This part holds a forearm prosthesis on the limb and carries two muscle electrodes. Positions are millimetres behind the wrist face, and degrees round the arm from the thumb side toward the back of the hand.
- Limb: about 85 mm deep over the condyles, about 70 mm above them. Clinics reshape the part with hot air.
- A rigid shell surrounds it, about 75 × 76 mm inside at 212, and takes the limb's load.
- Six 5.2 mm sleeve nuts, with heads 6.8 mm across and 1.2 mm thick on the skin side, join both: (−16°, 203), (68°, 201), (167°, 238), (181°, 205), (208°, 238), (248°, 228).
- Electrodes at (137°, 202) and (−78°, 202) press 2.5 mm into the skin. Each hangs in a band of 28.2 × 19.2 mm with arms 4.5 mm wide and 2.5 mm pegs 23 mm either side of centre. It must give about 1 mm.
- A 21 mm pull-in tube, bent on a 35 mm radius, is bonded in the front end, from 145 to 132.
- Sweat; 2,000 a year.

The limb is thicker at the condyles than above them, so a rigid socket could neither be pulled on nor leave its mould. Injection-moulded TPU can be blown off a limb-shaped core and later reshaped warm. The shell takes the load, so the wall is only 2.7 mm, with a rounded brim of 3.8 mm against the skin.

Round each electrode the wall is dished in by 6.5 mm. The window is 28.8 × 19.8 mm, which leaves 0.3 mm round the band. Behind the arms a further 1.6 mm is cut away up to the pegs, so that they can bend, and a raised rim and rib restore the wall there. Toward the elbow the dish has mostly run out 27 mm from the electrode's centre. A rib that ended square there would stand, with its arm, about 5 mm off the wall at −78° and 7 mm at 137°, and catch the skin as the limb is drawn in. So each rib runs out into the wall in a solid, rounded ramp about 20 mm long and 9.5 mm wide, which starts flush with the arm. With the wall behind it, the ramp at 137° is almost 10 mm thick, so it sets the cooling time, and the first mouldings are to be checked for sink marks there.

The front end is bored 21.2 mm along the tube's bend, for a bonded lap of 12 mm. The wall thickens behind it into a shoulder for the tube. The six holes are 5.2 mm and fit the nuts without play. On a plain 2.7 mm wall, which they nip by 0.2 mm, the nuts' 1.2 mm heads would stand 1 mm proud and make the skin sore. So each hole has a recess 7 mm across and 1 mm deep on the skin side, which leaves 1.7 mm of wall for the head to bear on: the heads seat 1.5 mm inside the shell's inner face and lie level with the wall. The designer of the nuts and screws is asked for nuts 1 mm shorter under the head, and for M4 screws 5 mm long instead of 6.

The model, in build123d:

```python
"""Inner socket.

X runs from the wrist face toward the fingertips, so places behind the wrist face are negative; Y points toward the little finger, and Z toward the back of the hand.
"""

import math
from bisect import bisect
from collections import defaultdict
from build123d import *

BOND = 0.1  # moulded hole over what is bonded in it
UP, DOWN = (Align.CENTER, Align.CENTER, Align.MIN), (Align.CENTER, Align.CENTER, Align.MAX)
SHELL_WALL = 3
SOCKET_RIM = 3.8
SOCKET_WALL = 2.7
BRIM_FLARE = 2.2
CONDYLE = [(313, -273, -4.2, 40, 24)]  # both walls swell out under the shell's side lobe, so that its core draws
SOCKET_HEEL = [(272, -276, 4, 24, 19)]  # the socket alone curls in behind that lobe
SOCKET_NOSE = [(0, -150, 3.2, math.inf, 8)]  # a shoulder all round for the tube
ELBOW_ROWS = [(-312, -41, 36, -3, 52), (-298, -40, 36, -14, 55), (-284, -42, 37.5, -26, 58.5), (-270, -42, 41, -36.7, 59.5), (-255, -40.4, 44.4, -39.9, 57),
              (-241, -40.8, 43.5, -41, 52), (-228, -39.8, 42.2, -40.4, 46.5), (-212, -39.1, 41.4, -39.8, 42.5)]
SHELL_ROWS = ELBOW_ROWS + [(-187, -38.2, 40.4, -39, 40.4), (-140, -36, 37, -36.8, 36.6), (-90, -32, 32, -32.2, 32.2), (-60, -29.8, 29.8, -29.8, 29.8),
                           (-34, -28.1, 28.1, -28.1, 28.1), (-14, -27.9, 27.9, -27.9, 27.9), (12, -27.7, 27.7, -27.7, 27.7)]
SOCKET_ROWS = ELBOW_ROWS + [(-192, -37.8, 40, -38.6, 40.2), (-172, -32, 34, -33, 33), (-159, -24, 25, -24.5, 25), (-149, -18, 18, -18, 18),
                            (-140, -16, 16, -16, 16), (-118, -15.5, 15.5, -15.5, 15.5)]
SOCKET_BRIM = [(31, -216), (48, -219), (62, -228), (70, -243), (75, -260), (81, -275), (93, -285), (113, -288.5), (135, -289), (159, -288), (185, -288),
               (211, -288), (237, -289), (261, -292), (281, -295), (302, -296), (326, -288), (342, -276), (349, -260), (352, -243), (358, -228), (374, -219)]
SOCKET_STATIONS = (-192, -178, -165, -153, -142, -131, -121)
SOCKET_SHARES = [k / 8 for k in range(1, 8)]
SOCKET_END = -132.5
SOCKET_SCREWS = [(-16, -203), (68, -201), (167, -238), (181, -205), (208, -238), (248, -228)]
ANCHOR_D = 5.2
ANCHOR_NIP = 0.2
ANCHOR_RECESS_D, ANCHOR_SINK = 7, 1  # the nuts' heads lie level with the wall on the skin side
TUBE_D = 21
TUBE_RADIUS = 35
TUBE_START = -137.5
TUBE_FACING = 30
TUBE_SPIGOT, TUBE_BOND = 12, 0.2  # degrees that it runs on into the socket's nose, for a bonded lap of 12 mm
ELECTRODE_SITES = [(137, -202), (-78, -202)]
ELECTRODE_DIMPLE, ELECTRODE_PROUD = (6.5, 26, 24), 2.5  # the socket is flattened round each, and each presses into the skin
ELECTRODE_LENGTH = 27
ELECTRODE_WIDTH = 18
ELECTRODE_CORNER = 3
ELECTRODE_ARM, ELECTRODE_ARM_WIDTH, ELECTRODE_ARM_THICK, ELECTRODE_GIVE = 12, 4.5, 1.2, 1.6  # on its elastic arms it gives so far to the muscle
CRADLE_PROUD = 0.6
ELECTRODE_PEG_D, ELECTRODE_PEG_LENGTH, ELECTRODE_PEG_X, ELECTRODE_PAD = 2.5, 2.5, 23, 3.8
RAMP_WIDTH, RAMP_SINK = 9.5, 0.5  # its end is sunk in the wall
RAMP = [(21, 0), (26, 0), (28, 0.035), (30, 0.105), (47, 1)]  # distance toward the elbow, and share of the way from the arm's level out to the wall
ELECTRODE_LEAD, CORE_D, CORE_PITCH, CORE_Z = (9.5, -4.5), 0.8, 1.4, 7.3
ANCHOR_SEAT = SHELL_WALL + SOCKET_WALL - ANCHOR_SINK - ANCHOR_NIP  # under the shell's face
SOCKET_DIMPLES = CONDYLE + SOCKET_HEEL + [(*site, *ELECTRODE_DIMPLE) for site in ELECTRODE_SITES]
TUBE = Pos(TUBE_START, 0, 0) * Rot(180 - TUBE_FACING, 0, 0) * Pos(0, TUBE_RADIUS, 0)


def mix(points, weights):
    return tuple(sum(p[i] * w for p, w in zip(points, weights)) / sum(weights) for i in range(3))


def panels(rings):
    return [(a[k - 1], a[k], b[k], b[k - 1]) for a, b in zip(rings, rings[1:]) for k in range(len(a))]


def handles(net, through):
    """Points, Bezier handles and normals of the smooth surface that passes through the net's points."""
    fans = defaultdict(list)
    for panel in net:
        for k in range(4):
            fans[panel[k]].append((panel[k - 3], panel[k - 2], panel[k - 1]))
    cage = through
    for _ in range(20):
        inner = {(p, c[0]): mix([cage[v] for v in (p, *c)], (len(fan), 2, 1, 2)) for p, fan in fans.items() for c in fan}
        on = {p: mix([inner[p, c[0]] for c in fan], [1] * len(fan)) for p, fan in fans.items()}
        cage = {p: mix((cage[p], through[p], on[p]), (1, 1.5, -1.5)) for p in cage}
    edge = {(p, c[2]): mix((inner[p, c[0]], inner[p, c[2]]), (1, 1)) for p, fan in fans.items() for c in fan}
    normal = {p: sum(((Vector(edge[p, c[2]]) - on[p]).cross(Vector(edge[p, c[0]]) - on[p]) for c in fan), Vector()).normalized() for p, fan in fans.items()}
    return on, edge, inner, normal


def skin_faces(net, inset=0.0):
    """A face for each panel of a closed net, on its surface or inset under it."""
    on, edge, inner, normal = handles(net, {p: p for panel in net for p in panel})
    if inset:
        on, edge, inner, normal = handles(net, {p: tuple(Vector(on[p]) - normal[p] * inset) for p in on})
    return [Face.make_bezier_surface([[on[a], edge[a, b], edge[b, a], on[b]], [edge[a, d], inner[a, b], inner[b, c], edge[b, c]],
                                      [edge[d, a], inner[d, a], inner[c, d], edge[c, b]], [on[d], edge[d, c], edge[c, d], on[c]]]) for a, b, c, d in net]


def skin(net, inset=0.0):
    return Solid(Shell(skin_faces(net, inset)))


def row_at(rows, x):
    """A section between the rows, on a smooth curve through them."""
    k = min(max(bisect([row[0] for row in rows], x), 1), len(rows) - 1)
    before, a, b, after = rows[max(k - 2, 0)], rows[k - 1], rows[k], rows[min(k + 1, len(rows) - 1)]
    step = b[0] - a[0]
    t = (x - a[0]) / step
    return [(1 + 2 * t) * (1 - t) ** 2 * a[i] + t * t * (3 - 2 * t) * b[i]
            + step * t * (1 - t) * ((1 - t) * (b[i] - before[i]) / (b[0] - before[0]) - t * (after[i] - a[i]) / (after[0] - a[0])) for i in range(1, 5)]


def on_arm(rows, angle, x, inset=0.0):
    """The plane that lies inset under the forearm's surface at that angle and x, its Z pointing out."""
    def point(angle, x):
        y0, y1, z0, z1 = row_at(rows, x)
        return Vector(x, (y0 + y1 - (y1 - y0) * math.cos(math.radians(angle))) / 2, (z0 + z1 + (z1 - z0) * math.sin(math.radians(angle))) / 2)

    normal = (point(angle, x + 2) - point(angle, x - 2)).cross(point(angle + 2, x) - point(angle - 2, x)).normalized()
    return Plane(point(angle, x) - normal * inset, x_dir=Vector(1, 0, 0) - normal * normal.X, z_dir=normal)


def swelling(swells, angle, x):
    return sum(height * math.exp(-((((angle - at_angle + 180) % 360 - 180) / round_arm) ** 2 + ((x - at_x) / along) ** 2) ** 1.5) for at_angle, at_x, height, round_arm, along in swells)


def sleeve(rows, brim, shares, stations, rim, wall, beads, dimples, inset=0.0, flare=0.0):
    """Rings of points on a wall round the forearm: from the last station along its outside, over its rounded brim, which is rim thick, and back inside.
    Beads thicken it, and dimples move both its faces in."""
    arc = 0.7  # mm of girth a degree

    def point(angle, x, depth):
        return tuple(on_arm(rows, angle, x, depth + swelling(dimples, angle, x)).origin)

    columns = []
    for k, (angle, x) in enumerate(brim):
        (a0, x0), (a1, x1) = brim[k - 1], brim[(k + 1) % len(brim)]
        edge, even = Vector(angle * arc, x), brim[0][0] + 360 * k / len(brim)
        line = Edge.make_bezier(edge, edge + Vector(x0 - x1, (a1 - a0) % 360 * arc).normalized() * 12, (even * arc, x + (stations[0] - x) * 0.5), (even * arc, stations[0]))
        runs = [rim / 2, 1.7 * rim] + [1.7 * rim + (line.length - 1.7 * rim) * share for share in shares]
        spots = [(p.X / arc, p.Y, max(1 - run / 8, 0) ** 2) for run in runs for p in [line @ (run / line.length)]] + [(even, s, 0) for s in stations]
        columns.append([point(a, s, inset - flare * near) for a, s, near in spots[::-1]] + [point(angle, x, inset + rim / 2 - flare)]
                       + [point(a, s, inset + wall + swelling(beads, a, s) - (wall - rim + 0.6 * flare) * near) for a, s, near in spots])
    return list(zip(*columns))


def socket_rings():
    return sleeve(SOCKET_ROWS, SOCKET_BRIM, SOCKET_SHARES, SOCKET_STATIONS, SOCKET_RIM, SOCKET_WALL, SOCKET_NOSE, SOCKET_DIMPLES, SHELL_WALL, BRIM_FLARE)


def wall_net(rings):
    return panels(rings + rings[:1])


SCREW_PLANES = [on_arm(SHELL_ROWS, *site) for site in SOCKET_SCREWS]
ELECTRODE_PLANES = [on_arm(SOCKET_ROWS, *site, SHELL_WALL + SOCKET_WALL + ELECTRODE_DIMPLE[0] + ELECTRODE_PROUD) for site in ELECTRODE_SITES]
TUBE_END = Plane.YZ.rotated((0, 0, -TUBE_SPIGOT))


def tube_seat():
    with BuildPart() as seat:
        with BuildSketch(TUBE_END):
            with Locations((-TUBE_RADIUS, 0)):
                Circle((TUBE_D + TUBE_BOND) / 2)
        revolve(axis=Axis.Z, revolution_arc=3 * TUBE_SPIGOT)
    return TUBE * seat.part


def round_electrode(margin):
    """Length, width and corner of an outline that far outside the electrode's."""
    return ELECTRODE_LENGTH + 2 * margin, ELECTRODE_WIDTH + 2 * margin, ELECTRODE_CORNER + margin


ARM_SPAN, ARM_TOP = ELECTRODE_LENGTH + 2 * ELECTRODE_ARM, ELECTRODE_PROUD + ELECTRODE_ARM_THICK


def electrode_pad():
    """A raised rim round an electrode, and a rib behind its arms."""
    with BuildPart() as pad:
        with BuildSketch(Plane.XY.offset(ARM_TOP)):
            RectangleRounded(*round_electrode(CRADLE_PROUD + 2.4))
            SlotOverall(ARM_SPAN + 3, ELECTRODE_ARM_WIDTH + 3.5)
        extrude(amount=ELECTRODE_PAD)
    return pad.part


def wall_behind(site, plane, run):
    """A point on the wall's skin side, that far toward the elbow from an electrode's centre, in the electrode's frame."""
    angle, x = site[0], site[1] - run
    for _ in range(5):
        depth = SHELL_WALL + SOCKET_WALL + swelling(SOCKET_DIMPLES, angle, x)
        point = plane.to_local_coords(on_arm(SOCKET_ROWS, angle, x, depth).origin)
        angle -= math.degrees(point.Y / 40)  # back toward the electrode's middle line
    return point


def electrode_ramp(site, plane):
    """Runs the elbow end of a rib out into the wall, flush with the arm, so that no ledge catches the skin as the limb is drawn in."""
    points = [wall_behind(site, plane, run) for run, _ in RAMP]
    rise = points[-1].Z + RAMP_SINK - ELECTRODE_PROUD
    with BuildPart() as ramp:
        for point, (_, share) in zip(points, RAMP):
            face = ELECTRODE_PROUD + share * rise
            height = point.Z + SOCKET_WALL / 2 - face  # to the middle of the wall
            with BuildSketch(Plane.YZ.offset(point.X)):
                with Locations((0, face)):
                    RectangleRounded(RAMP_WIDTH, height, height / 5, align=(Align.CENTER, Align.MIN))
        loft(ruled=True)
    return plane.location * ramp.part


def electrode_window():
    with BuildPart() as window:
        with BuildSketch(Plane.XY.offset(-2)):
            RectangleRounded(*round_electrode(CRADLE_PROUD + 0.3))
        extrude(amount=16)
        with Locations((ELECTRODE_LENGTH / 2, ELECTRODE_LEAD[1], CORE_Z - CORE_D)):  # groove for the lead
            Box(ELECTRODE_LENGTH + 3, 2 * CORE_PITCH + CORE_D + 0.4, 5, align=UP)
    return window.part


def cradle_seat():
    """On the skin side: the cradle's arms lie free up to their pegs."""
    with BuildPart() as seat:
        for length, top in ((ARM_SPAN + 0.6, ARM_TOP), (2 * ELECTRODE_PEG_X - ELECTRODE_PEG_D - 2, ARM_TOP + ELECTRODE_GIVE)):
            with BuildSketch(Plane.XY.offset(top)):
                Rectangle(length, ELECTRODE_ARM_WIDTH + 0.6)
            extrude(amount=-9)
        with Locations((0, 0, ARM_TOP)):
            with GridLocations(2 * ELECTRODE_PEG_X, 0, 2, 1):
                Cylinder((ELECTRODE_PEG_D + BOND) / 2, 2 * ELECTRODE_PEG_LENGTH + 0.6)
    return seat.part


def at_electrodes(*shapes):
    return [plane.location * shape for plane in ELECTRODE_PLANES for shape in shapes]


def socket_nose():
    """The socket's end face, and the tube's seat in it."""
    seat = tube_seat()
    with BuildPart() as nose:
        with Locations(Plane.YZ.offset(SOCKET_END)):
            Cylinder(TUBE_D, 2 * TUBE_D, align=UP)
        add(seat)
    return nose.part


wall, pads, rooms = skin(wall_net(socket_rings())), [*at_electrodes(electrode_pad()), *map(electrode_ramp, ELECTRODE_SITES, ELECTRODE_PLANES)], [socket_nose(), *at_electrodes(electrode_window(), cradle_seat())]
with BuildPart() as socket:
    add([wall, *pads])
    add(rooms, mode=Mode.SUBTRACT)
    with Locations(*SCREW_PLANES):
        Hole(ANCHOR_D / 2, 2 * ANCHOR_SEAT)
    with Locations(*[plane.offset(-ANCHOR_SEAT - ANCHOR_NIP) for plane in SCREW_PLANES]):  # recesses for the nuts' heads
        Cylinder(ANCHOR_RECESS_D / 2, 3 * ANCHOR_SINK, align=DOWN, mode=Mode.SUBTRACT)  # toward the limb only: a Hole would cut both ways

result = socket.part
```
